A small worm wheel turns a camera through a friction clutch, which slips at about 0.5 N m. A disc spring and a nut press on the wheel. This part lies between spring and wheel, and must stop the slipping wheel from turning the spring and undoing the nut.

- Datum: the wheel's rim face.
- Wheel: the rim face starts at 12 mm diameter; the tooth roots lie at 14.75. The worm runs in the teeth.
- Shaft: aluminium 6061-T6, M6 thread (1 mm pitch) with two flats 5.0 mm apart, from just below the datum to 4.45 above it.
- Spring: 12.5 mm outside, 6.2 inside, 0.6 high when set, pressing with 290 N at its outer edge.
- Nut: 3 mm high, fully on the thread.
- Dry, sealed space; rare slipping.
- Forty a year.

The stack decides the thickness. Of 4.45 mm of shaft, nut and spring take 3.6, so 0.85 is left. I use 0.8 mm stainless sheet, laser-cut and tumbled so that no burr scores the wheel.

The outside is 14.5 mm. It covers the rim face from 12 mm outwards but stays inside the tooth roots, clear of the worm. The spring's edge presses almost directly over that rim, so the thin washer hardly bends.

The hole is a 6.2 mm circle with two flats 5.2 mm apart. It slides over the thread and is keyed by the shaft's flats, so the washer turns with the shaft, and spring and nut with it.

With friction of 0.16 at 6.65 mm mean radius, the wheel drags the washer with 290 × 0.16 × 6.65 = 310 N mm. The flats are 3.3 mm wide, but with 0.2 mm of play their edges bear 1.5 mm from the axis, so they take about 103 N each.

The shaft's thread, as the brief gives it, runs right down past the washer and is too weak for that. It leaves the flats only as ridges, and the washer catches no more than one at each edge, 0.13 mm wide at the crest and 0.59 at the middle of the flat. Width times lever, summed over both sides, is 0.79 mm³; at aluminium's yield of 276 MPa that holds 220 N mm, 30% short of 310, so a slipping wheel can wring the washer round. So the shaft must be changed before it is made: I ask its designer to leave it unthreaded, 6 mm thick with its flats, up to 0.6 mm above the datum. The washer then bears over at least 0.6 mm, which holds 0.6 × 1.5² × 276 = 370 N mm. The nut starts at 1.4 mm, less than one pitch further up, so the thread must be milled, at full depth right down to its end; the run-out that a die leaves would stop the nut before the spring is set. The washer's hole suits that shaft: it clears the plain 6 mm and the flats by 0.1 mm on each side.

CAD program (build123d, mm):

```python
"""Pan clutch washer. Keyed by the trunnion's flats, so that spring and nut never turn with the wheel."""

from build123d import *

SLIP_WASHER_T = 0.8
SLIP_FLATS = 5
UP = (0, 0, 1)
CUT = Mode.SUBTRACT


def facing(point, way, across=None):
    """A place at point whose z axis runs along way."""
    return Location(Plane(origin=point, x_dir=across, z_dir=way))


def outline(points, plane):
    """A closed sketch through (u, v) or (u, v, corner radius)."""
    with BuildSketch(plane) as sketch:
        Polygon(*[p[:2] for p in points], align=None)
        for u, v, *radius in points:
            if radius and radius[0]:
                fillet(sketch.vertices().sort_by_distance((u, v, 0))[0], radius[0])
    return sketch.sketch


def turn(profile, mode=Mode.ADD):
    """Revolves (radius, z) points about Z."""
    revolve(outline(profile, Plane.XZ), Axis.Z, mode=mode)


def rounds(points, way, steps, mode=Mode.ADD):
    """A stepped round boss from each point along way; steps are (diameter, distance) corners."""
    with BuildPart() as tool:
        turn([(0, steps[0][1]), *[(d / 2, z) for d, z in steps], (0, steps[-1][1])])
    with Locations(*[facing(point, way) for point in points]):
        add(tool.part, mode=mode)


def plain(d, depth):
    return [(d, 0), (d, depth)]


with BuildPart() as part:
    with BuildSketch() as bore:
        Circle(3.1)
        Rectangle(SLIP_FLATS + 0.2, 7, mode=Mode.INTERSECT)
    rounds([(0, 0, 0)], UP, plain(14.5, SLIP_WASHER_T))
    extrude(bore.sketch, SLIP_WASHER_T, mode=CUT)

result = part.part
```
